Two live terminals must pass through a motor's steel end plate without touching it. The same piece has to stop the magnets from creeping up the can. Datum: motor axis and the plate's inner face; mm.
- Can: bore 30.6. The magnets end 9.7 below the datum.
- Plate: 0.8 thick, with two holes of 5 × 3, corners 0.6, at y ±11.25.
- Terminals: 2.8 × 0.5 tags through those holes, pushed in from below. Their feet and the brush arms reach 4.6 below the datum and 12.0 from the axis.
- A circuit board is to rest 3.6 above the datum.
- Centre: a 5 bush and a 4.5 washer.
- Two 2.5 tool pins pass at (4.35, 4.6) and (−4.35, −4.6) during closing.

The motor gets warm, and the tags are soldered above the board. We need 100,000 a year.

The piece insulates, grips metal and sits near soldering heat, so it is moulded in glass-filled nylon, PA6-GF30.

It is a cup with a 1.2 mm floor against the plate. Its skirt is 8.2 mm deep and 30.5 mm across, and ends 0.3 mm above the magnets: it holds them down but never presses on them. The terminals and arms have their room inside it.

Two posts go through the plate. They are 0.06 mm oversize within its thickness, which holds the cup in place, and tapered above. At 3.6 mm high they carry the board.

Each post has a slot of 2.74 × 0.47 mm that grips the tag over the first 2 mm. Above that it widens to 3.0 × 1.0 mm, so the tag needn't be forced through the whole length. The floor has a 7 mm hole for the bush and washer, and two of 2.6 mm for the tool pins.

The model, in FreeCAD:

```python
"""Brush holder. The skirt keeps the magnets down on their pads; two posts carry the tags through the end plate."""

import math
import FreeCAD as App
import Part
from FreeCAD import Vector

TIGHT = 0.03
DRAFT_OUT, DRAFT_IN = 1, 2
ROOT_R = 0.5
CAN_D, CAN_L = 33, 29
CAN_T = 1.2
CAN_BORE = CAN_D - 2 * CAN_T
BURR_H = 1.3
MAGNET_L = 16
NOTCH_H = 0.8
MAGNET_Z = CAN_T + BURR_H - NOTCH_H
LIFT_HOLES = [(side * 4.35, side * 4.6) for side in (-1, 1)]  # their centres lie 0.3 inboard of the free arms
LIFT_HOLE = 2.6  # for two pointed 2.5 pins of the closing tool, which wedge the brushes clear of the commutator
TAG_W, TAG_T, TAG_R = 2.8, 0.5, 11.25  # standard 2.8 x 0.5 tags, 22.5 apart
TAG_L = 8
PLATE_T = 0.8
PLATE_PLAY = 0.1
RIM_OVER = 0.8
PLATE_Z = CAN_L - RIM_OVER - PLATE_T
HOLDER_T, HOLDER_HOLE, SKIRT_PLAY = 1.2, 7, 0.3
POST_W, POST_T, POST_H, POST_CORNER = 5, 3, 3.6, 0.6
HOLDER_Z = PLATE_Z - HOLDER_T
SKIRT_L = HOLDER_Z - MAGNET_Z - MAGNET_L - SKIRT_PLAY


def revolved(corners):
    """A solid of revolution from (radius, z, corner radius)."""
    points = [Vector(r, 0, z) for r, z, bend in corners]
    bends = []
    for i, (r, z, bend) in enumerate(corners):
        corner = points[i]
        if not bend:
            bends.append((corner, None, corner))
            continue
        back = (points[i - 1] - corner).normalize()
        ahead = (points[(i + 1) % len(points)] - corner).normalize()
        half = back.getAngle(ahead) / 2
        reach = bend / math.tan(half)
        middle = corner + (back + ahead).normalize() * (bend / math.sin(half) - bend)
        bends.append((corner + back * reach, middle, corner + ahead * reach))
    edges = []
    for i, (start, middle, end) in enumerate(bends):
        edges.append(Part.LineSegment(bends[i - 1][2], start).toShape())
        if middle is not None:
            edges.append(Part.Arc(start, middle, end).toShape())
    return Part.Face(Part.Wire(edges)).revolve(Vector(0, 0, 0), Vector(0, 0, 1), 360)


def holder_solids():
    """The brush holder's cup and the room in it; z = 0 is the floor's inner face."""
    outer, low = (CAN_BORE - PLATE_PLAY) / 2, -SKIRT_L
    lean = -low * math.tan(math.radians(DRAFT_OUT))
    outside = revolved([(0, low, 0), (outer, low, 0), (outer - lean, HOLDER_T, ROOT_R), (0, HOLDER_T, 0)])
    room = revolved([(0, low, 0), (outer - HOLDER_T, low, 0), (outer - HOLDER_T - lean, 0, ROOT_R), (0, 0, 0)])
    return outside, room


def post_outline(y, z, inset=0):
    """The rounded outline of a post centred on (0, y), at height z."""
    radius = POST_CORNER + TIGHT - inset
    dx = POST_W / 2 - POST_CORNER
    dy = POST_T / 2 - POST_CORNER
    centres = [(dx, dy), (-dx, dy), (-dx, -dy), (dx, -dy)]
    arcs = [
        Part.makeCircle(radius, Vector(cx, y + cy, z), Vector(0, 0, 1), 90 * i, 90 * (i + 1))
        for i, (cx, cy) in enumerate(centres)
    ]
    edges = []
    for i, arc in enumerate(arcs):
        following = arcs[(i + 1) % 4]
        edges += [arc, Part.makeLine(arc.Vertexes[-1].Point, following.Vertexes[0].Point)]
    return Part.Wire(edges)


def box_on_floor(w, t, h, y, z):
    """A box centred on (0, y) that stands on height z."""
    return Part.makeBox(w, t, h, Vector(-w / 2, y - t / 2, z))


outside, room = holder_solids()
holder = outside.cut(room)
for x, y, d in [(0, 0, HOLDER_HOLE)] + [(x, y, LIFT_HOLE) for x, y in LIFT_HOLES]:
    holder = holder.cut(Part.makeCylinder(d / 2, 3 * HOLDER_T, Vector(x, y, -HOLDER_T)))

plate_top = HOLDER_T + PLATE_T
inset = (POST_H - PLATE_T) * math.tan(math.radians(DRAFT_IN))
posts = []
for y in (-TAG_R, TAG_R):
    posts.append(Part.Face(post_outline(y, HOLDER_T)).extrude(Vector(0, 0, PLATE_T)))
    posts.append(Part.makeLoft([post_outline(y, plate_top), post_outline(y, HOLDER_T + POST_H, inset)], True, True))
holder = holder.multiFuse(posts).removeSplitter()

for y in (-TAG_R, TAG_R):
    holder = holder.cut(box_on_floor(TAG_W - 2 * TIGHT, TAG_T - TIGHT, TAG_L, y, 0))
    holder = holder.cut(box_on_floor(TAG_W + 0.2, 2 * TAG_T, TAG_L, y, plate_top))

result = holder
Part.show(result)
```
